A scanning sonar stands up through the cover of an underwater vehicle, where the tether and people's hands can knock it. Design its protection for a sideways push of 200 N at the top.

Datum is the sonar's flat top, on its axis. The sonar is a cylinder 76 mm in diameter. It has two M4 threads in its side, opposite each other, 48 mm below the top. It looks out sideways through the band from 10 to 38 mm below the top, and at least 70% of the circle must stay open there. The cover has a 90 mm hole round the sonar and is lifted off upward with the protection in place. Its top face there lies 28 mm below the sonar's top. Seawater and sun; 40 a year.

A cage with windows and an inward lip would need a costly mould. At 40 a year it is sintered from nylon powder, PA12, which needs no tool. Bare PA12 turns brittle in the sun, so the guard is sprayed all over with a UV-resistant two-part polyurethane lacquer, 0.05 mm thick. Where knocks chip it, it must be touched up.

The guard is a sleeve 86 mm across, so the cover's 90 mm hole passes over it. It slips over the sonar with 0.3 mm of play all round, of which the lacquer takes 0.05 mm. Two M4 screws hold its lower ring, which is 18 mm high. Their button heads reach 90.4 mm across, but stay below the cover.

Four windows, each 50 mm wide, open the band from 8 to 40 mm below the sonar's top. The posts between them each shade about 19 degrees, so 79% of the circle is open. At the brief's height, though, the cover hides the lowest 10 mm of the sonar's band all round, from 28 to 38 mm below the top. So the vehicle's designer is asked to set the sonar 10 mm higher, on a 10 mm packing under its foot and with mounting screws 10 mm longer. The guard is screwed to the sonar, so it goes up with it and keeps its shape. The cover's top face then lies 28 + 10 = 38 mm below the sonar's top, at the foot of the band. The guard's screw heads end 48 - 3.8 = 44.2 mm below the top, still 3 mm under the cover, which is 3 mm thick.

The posts are 4.7 mm thick and about 10 mm wide on average. If each takes 50 N, bending is 50 x 16 / 37 = 22 MPa, about half of what the nylon bears.

The top ring stands 8 mm above the sonar, with a lip that reaches in over its edge. Knocks land there first.

CAD program (CadQuery, mm):

```python
"""Scanner guard, of PA12 in a UV-resistant lacquer. Z = 0 is its lower edge; the sonar's flat top lies at z = 58."""

import cadquery as cq

CLEAR = {3: 3.4, 4: 4.5, 5: 5.5, 6: 6.6, 8: 9, 12: 13.5}

DECK_Z = 592
DECK_T = 20
DECK_TOP = DECK_Z + DECK_T
FLOAT_TOP = 686
TOP_FLOAT_H = 72
SCANNER_R = 38
SCANNER_TOP = 816
SCANNER_GUARD_SCREW = 10

FLOAT_H = FLOAT_TOP - DECK_TOP
SCANNER_GUARD_Z = FLOAT_H + TOP_FLOAT_H

top, bore, wall = SCANNER_TOP - DECK_TOP - SCANNER_GUARD_Z, SCANNER_R + 0.3, SCANNER_R + 5

guard = (
    cq.Workplane("XZ")
    .moveTo(bore + 1, 0)
    .lineTo(wall, 0)
    .lineTo(wall, top + 5)
    .tangentArcPoint((wall - 3, top + 8), relative=False)
    .lineTo(bore - 7, top + 8)
    .lineTo(bore - 7, top + 1)
    .lineTo(bore, top + 1)
    .lineTo(bore, 1)
    .close()
    .revolve(360, (0, 0, 0), (0, 1, 0))
)

windows = (
    cq.Workplane("XY", origin=(0, 0, top - 24))
    .polarArray(wall, 20, 360, 4)
    .box(44, 50, 32)
)

# the two screws, opposite each other along Y
screws = (
    cq.Workplane("XZ", origin=(0, 0, SCANNER_GUARD_SCREW))
    .circle(CLEAR[4] / 2)
    .extrude(wall + 1, both=True)
)

result = guard.cut(windows).cut(screws)
```
